One transistor in a power module is cooled by the module's aluminium wall but must not touch it electrically. This part goes between them.

- The transistor's metal back is 10 mm wide and 15.6 mm high. It starts 5 mm above the wall's lower edge, carries up to 58 V and gives off 4 W.
- A spring presses it to the wall with 20 to 50 N.
- Total thickness available is 0.3 mm; the spring is set for that.
- A screw boss stands on the wall 7.5 mm to one side of the transistor's centre.
- The wall is cut away from 26.4 mm above its lower edge upward.
- The part must stay in place while the transistor is laid on, with the wall flat on a bench.
- The wall may reach 135 °C.
- 100,000 a year.

Only 0.3 mm is available, and the sheet must conduct heat, insulate and survive 135 °C. Ceramic-filled silicone on glass cloth does this at 5 W/mK. Under the transistor's 156 mm² it has 0.0003 / (5 × 0.000156) = 0.38 K/W, so 4 W costs about 1.5 K. The glass stops the spring from squeezing the sheet out, and adhesive on one side holds it to the wall during assembly.

It is a plain rectangle cut on a steel-rule die, 14.4 × 24 mm with 1 mm corners. The width leaves 2.2 mm beyond the metal on each side and 0.3 mm to the screw boss. Stuck on 0.5 mm above the wall's lower edge, it reaches 4.5 mm below the metal and 3.9 mm above it. A transistor laid slightly askew therefore still has insulation all round.

The model, in CadQuery:

```python
"""Short insulator."""

import cadquery as cq

PAD_T, PAD_H, PAD_W = 0.3, 24, {"short": 14.4, "medium": 31.6, "long": 70}

size = "short"

result = (
    cq.Workplane("XY")
    .box(PAD_W[size], PAD_T, PAD_H, centered=(True, False, False))
    .edges("|Y")
    .fillet(1)
)
```
